- Datum: drive tube's axis at the face where the carriage must stop; u back, v up, w right, mm.
- This right frame plate of a syringe pump's drive also carries its syringe-size sensor.
- Drive tube, 15 across, slides through at (0,0) without touching.
- Lead screw's 5 journal at (0,-19) ends at w 8; 30 rpm.
- Guide rods, 6 across, at (-32,-8), (18,3); ends at w 6, tapped M3.
- Case seats, facing down at v 0: (u,w) (-42,8.5), (34,-10). They share the 100 N thrust with two others: 50 N here.
- Slide potentiometer on the left side: M3 holes at u -21.5, v 8 and -57. Its lever, 4x1.2, points right and travels 45 about v -24.5.
- Size follower, u -16 to -6, back at w 6.5, slides along v. Its top stops at v -19.1; 14.5 N. The clamp's rod, 4 across, stands in it at u -12, w 10.5, with a spring 7 across above it. Its arm reaches forward to the potentiometer's lever at w 11.6 to 14.5.
- Clip stem, 4 across, at (-30,6.5), from the right; a 5 sensor faces its end.
- Dry; 10,000 a year.

Many parts meet at this plate, and their positions depend on each other. One moulding holds them all without adjustment, and at 10,000 a year it costs less than a machined plate with brackets. PPS with 40% glass keeps its size in damp air.

- **Left face:** flat but for one lug, because the rod sockets stand out on the right. The 3 mm plate itself is the carriage's stop.
- **Tube hole:** 16 mm, which leaves 0.5 mm all round.
- **Journal:** a 5.2 mm hole, 8 mm long through a boss, steadies the screw's free end.
- **Follower:** it runs between two rails 10.2 mm apart, with 0.1 mm at each side, and a third rail behind it. It can't turn with the clamp's rod. A block at v = -19.1 ends its travel.
- **Potentiometer:** a slot 51 mm long clears the lever's 45 mm travel plus its 4 mm width.
- **Clip stem:** a long boss guides it in line with its sensor.

One lug points right and one left, to reach the case's seats.

CAD program (CadQuery, mm):

```python
"""End plate."""

from math import cos, radians, tan
import cadquery as cq

DRAFT = 1
V_Y, V_Z, V_SLOPE = -12, 82.5, 30  # the trough for the barrel
DECK_Z = 89
CLEAR = 3.4
BARREL_D = 29.3
AXIS_Z = V_Z + BARREL_D / 2 / cos(radians(V_SLOPE))
TUBE_Y = 18
TUBE_Z = 69
TUBE_D = 15
SCREW_AT = (0, -19)
JOURNAL = 5
GUIDES, GUIDE_D, SLEEVE_D = [(-32, -8), (18, 3)], 6, 11
RIGHT_X = 78
PLATE = 3
SOCKET = 6
SENSOR_D = 5
RIGHT_EARS = [(86.5, -24), (68, 52)]
EAR_T = 3
CLAMP_AT = (88.5, 6)
ROD_D = 4
CLAMP_Z = AXIS_Z + BARREL_D / 2 + 0.5  # underside of the hub
CLAMP_DOWN = DECK_Z - CLAMP_Z
CLAMP_TRAVEL = 32
CLAMP_UP = CLAMP_DOWN + CLAMP_TRAVEL
FOLLOWER_Z = 43.5
FOLLOWER_Y, FOLLOWER_X = (-4, 6), 4  # its sides about the rod; they run in a channel, the rod's lower guide
POT_Y = -3.5
POT_Z = 44.5
POT_TRAVEL = 45
POT_HOLES = 65
CLIP_Z = 75.5


def post(at, d, z0, z1, taper=DRAFT):
    """A round boss or cored hole, d across at z0, that narrows by its draft toward z1."""
    high = abs(z1 - z0)
    cone = cq.Solid.makeCone(
        d / 2, d / 2 - high * tan(radians(taper)), high, cq.Vector(*at, z0), cq.Vector(0, 0, z1 - z0)
    )
    return cq.Workplane(obj=cone)


def bores(places, d, z0, z1):
    """Straight round holes, d across."""
    return cq.Workplane(origin=(0, 0, z0)).pushPoints(places).circle(d / 2).extrude(z1 - z0)


def slab(sketch, z0, z1, taper=DRAFT, at=(0, 0)):
    """The sketch at z0, drawn to z1 with draft."""
    return cq.Workplane(origin=(*at, z0)).placeSketch(sketch).extrude(z1 - z0, taper=taper)


def block(at, size, z0, z1, r=0.5, taper=DRAFT):
    return slab(cq.Sketch().rect(*size).vertices().fillet(r), z0, z1, taper, at)


def outline(points, r):
    return cq.Sketch().polygon([*points, points[0]]).vertices().fillet(r)


CLIP_AT = (V_Y - TUBE_Y, CLIP_Z - TUBE_Z)


def ear(at, plate_x, root):
    """A lug for a screw into the upper case, standing on a frame plate whose inner face is at plate_x."""
    tip = at[0] - plate_x + (4.5 if at[0] > plate_x else -4.5)
    return block((at[1] - TUBE_Y, -EAR_T / 2), (9, EAR_T), root, tip, 0.5, 0.5)


def ear_holes(ears, plate_x):
    places = [(y - TUBE_Y, x - plate_x) for x, y in ears]
    return cq.Workplane("XZ", origin=(0, 1, 0)).pushPoints(places).circle(CLEAR / 2).extrude(EAR_T + 2)


POT_SCREWS = [(POT_Y - TUBE_Y, POT_Z - TUBE_Z + s * POT_HOLES / 2) for s in (-1, 1)]


def make_end_plate():
    (u, foot), rod, stop = POT_SCREWS[0], CLAMP_AT[1] - TUBE_Y, FOLLOWER_Z + CLAMP_UP - TUBE_Z
    back = CLAMP_AT[0] - FOLLOWER_X - RIGHT_X
    points = [
        (-48, 2), (-48, -8), (u - 8, -28), (u - 6, foot - 4.5), (-2.5, foot - 4.5), (0, -28), (10, -28),
        (40, -6), (40, 2), (18, 12), (-25, 12), (-27, 10.6), (-34, 10.6),
    ]
    plate = slab(outline(points, 2), PLATE, 0)
    for at in GUIDES:
        plate = plate.union(post(at, SLEEVE_D - 0.6, PLATE, SOCKET + PLATE))
    plate = plate.union(post(SCREW_AT, JOURNAL + 4.5, PLATE, 8)).union(post(CLIP_AT, 8, PLATE, 14))
    plate = plate.union(ear(RIGHT_EARS[0], RIGHT_X, PLATE)).union(ear(RIGHT_EARS[1], RIGHT_X, 0))
    for side, high in ((FOLLOWER_Y[0] - 1, back + 4.8), (0, back - 0.15), (FOLLOWER_Y[1] + 1, back + 4.8)):  # the follower's channel
        plate = plate.union(block((rod + side, (foot + stop) / 2 - 0.5), (1.8, stop - foot + 3), high, PLATE, taper=-0.55))
    plate = plate.union(block((rod + 5.6, stop + 2.5), (3.6, 5), PLATE, 13, taper=0.5))  # upper stop of the clamp

    plate = plate.cut(bores(GUIDES, GUIDE_D + 0.12, 0, SOCKET))
    plate = plate.cut(bores([CLIP_AT], SENSOR_D + 0.15, 0, PLATE)).cut(post(CLIP_AT, ROD_D + 0.25, 14, PLATE, -0.55))
    for places, d in ((GUIDES, CLEAR), ([SCREW_AT], JOURNAL + 0.2), (POT_SCREWS, CLEAR)):
        plate = plate.cut(bores(places, d, -PLATE, 15))
    plate = plate.cut(bores([(0, 0)], TUBE_D + 1, 0, PLATE))
    plate = plate.cut(block((u, POT_Z - TUBE_Z), (2.2, POT_TRAVEL + 6), 0, PLATE, 0.5, 0))
    return plate.cut(ear_holes(RIGHT_EARS, RIGHT_X))


result = make_end_plate()
```
